Behind the rear panel of a robot's cover sits a part with two jobs: it carries a service hatch flush with the panel, and it keeps the panel's top edge from being pulled outward.

All sizes in mm from the hatch's centre:

- Hatch: 192 × 86, 1.5 thick, held by six M3 screws in two rows 76 apart, at the middle and 90.5 either side.
- Rear panel: steel, 1.5 thick, with an opening of 193.2 × 87.2. Its top edge is 57.3 above the centre. The part is fixed permanently to its inner face.
- The wall above the panel lies in the same plane, is equally thick and starts 58.8 above the centre. The panel is fixed at its foot only and must swing out there, then drop free.
- A hand must reach fuses through the hatch: at least 150 × 60 clear.
- The screws are undone often.
- Yearly need: 200.

The hatch is as thick as the panel, so a flat ring against the panel's inner face puts it flush with no fold or joggle. I cut the ring by laser from 3 mm S235 rather than the panel's 1.5 mm sheet. An M3 thread then has six turns, enough for screws that are undone often. The six holes are drilled and tapped, and the ring is welded to the panel.

The opening is 174 × 66 mm. It leaves the hatch a ledge of 9 mm at the sides and 10 mm above and below. Outside, the ring measures 216 mm across, so it laps the panel by 11.4 mm on each side for welding.

The ring runs on upward to 67 mm above the centre. That puts 8.2 mm of it behind the wall above, where it works as a tongue: the panel's top edge cannot come out until the foot has swung clear and the panel drops.

The part in FreeCAD (millimetres):

```python
"""Hatch frame."""

import FreeCAD as App
import Part
from FreeCAD import Vector

THICK = 3
HATCH_SCREWS = (90.5, 76)
HATCH_FRAME, HATCH_WAY = (216, 108), (174, 66)
TONGUE = 13  # the hatch frame runs on upward, behind the upper cover's wall
SIGNS = (-1, 1)
HATCH_HOLES = [(i * HATCH_SCREWS[0], j * HATCH_SCREWS[1] / 2) for j in SIGNS for i in (-1, 0, 1)]


def rounded_plate(width, height, radius, y=0):
    """A plate centred on (0, y), its top at z = 0, with rounded corners."""
    plate = Part.makeBox(width, height, THICK, Vector(-width / 2, y - height / 2, -THICK))
    corners = [e for e in plate.Edges if abs(e.CenterOfMass.z + THICK / 2) < 1e-6]
    return plate.makeFillet(radius, corners)


def make_hatch_frame():
    frame = rounded_plate(HATCH_FRAME[0], HATCH_FRAME[1] + TONGUE, 8, TONGUE / 2)
    frame = frame.cut(rounded_plate(*HATCH_WAY, 3))
    for x, y in HATCH_HOLES:
        frame = frame.cut(Part.makeCylinder(3 / 2, THICK + 2, Vector(x, y, -THICK - 1)))  # M3
    return frame


result = make_hatch_frame()
Part.show(result)
```
